- Clamps a power cable of 4 to 50 mm² (up to about 9.2 mm across) onto a copper bar.
- Datum: z = 0 on the cage's seat, screw axis at the middle.
- Bar: 12 wide, 3 thick, underside at z = 4, running through along the cable.
- Screw: M10 × 1.5 from above, tightened to 12 N m, about 6,000 N. It pushes a plate 12.2 wide, 11 long and 2 thick, which must not turn and must rise until 10 mm is free above the bar.
- Housing socket: 17.8 wide, 15.7 long, lower corners rounded 0.8; it takes the torque. A cover lies at z = 29.3.
- None of the 6,000 N may reach the plastic housing.
- Dry cabinet; 600,000 a year.

To keep the clamping force out of the housing, the cage is a closed ring round bar, cable and plate. A ring folded from strip would have a seam to pull open and too little metal for the thread. Pressed and sintered steel gives the whole outline in one stroke along the cable. The screw hole lies across that direction, so it is drilled and tapped afterwards.

The window is 12.8 × 15 mm: 3 for the bar, 10 for the cable and 2 for the plate, which has 0.3 mm a side and so can't turn. The roof is 10 mm thick, a thread length of one diameter.

The 4 mm floor is the weakest section. With 6,000 N spread over the bar's width and no help from the side walls, it bends at 13,800 N mm / 37 mm³ = 370 MPa, so the cage is hardened. It is 17.6 mm wide and 14 mm long, with lower corners to suit the socket. Zinc protects it.

The part in OpenSCAD (millimetres):

```openscad
// Terminal cage.

$fn = 96;
eps = 0.01;

CAGE_W = 17.6;
CAGE_L = 14;
CAGE_FLOOR = 4;
CAGE_WINDOW = [12.8, 15];
CAGE_ROOF = 10;
CAGE_H = CAGE_FLOOR + CAGE_WINDOW[1] + CAGE_ROOF;
CAGE_R = 0.8;
CAGE_TOP_R = 3;
WINDOW_R = 0.4;
TERMINAL_D = 10;

module cage_section() {
    difference() {
        hull()
            for (side = [-1, 1]) {
                translate([side * (CAGE_W / 2 - CAGE_TOP_R), CAGE_H - CAGE_TOP_R])
                    circle(r = CAGE_TOP_R);
                translate([side * (CAGE_W / 2 - CAGE_R), CAGE_R])
                    circle(r = CAGE_R);
            }
        translate([0, CAGE_FLOOR + CAGE_WINDOW[1] / 2])
            offset(r = WINDOW_R)
                square([CAGE_WINDOW[0] - 2 * WINDOW_R, CAGE_WINDOW[1] - 2 * WINDOW_R], center = true);
    }
}

// a closed ring round bar and cable, so that the screw's force stays in steel
module cage() {
    difference() {
        rotate([90, 0, 90])
            linear_extrude(height = CAGE_L, center = true)
                cage_section();
        translate([0, 0, CAGE_H - CAGE_ROOF - eps])
            cylinder(d = TERMINAL_D, h = CAGE_ROOF + 2 * eps);
    }
}

cage();
```
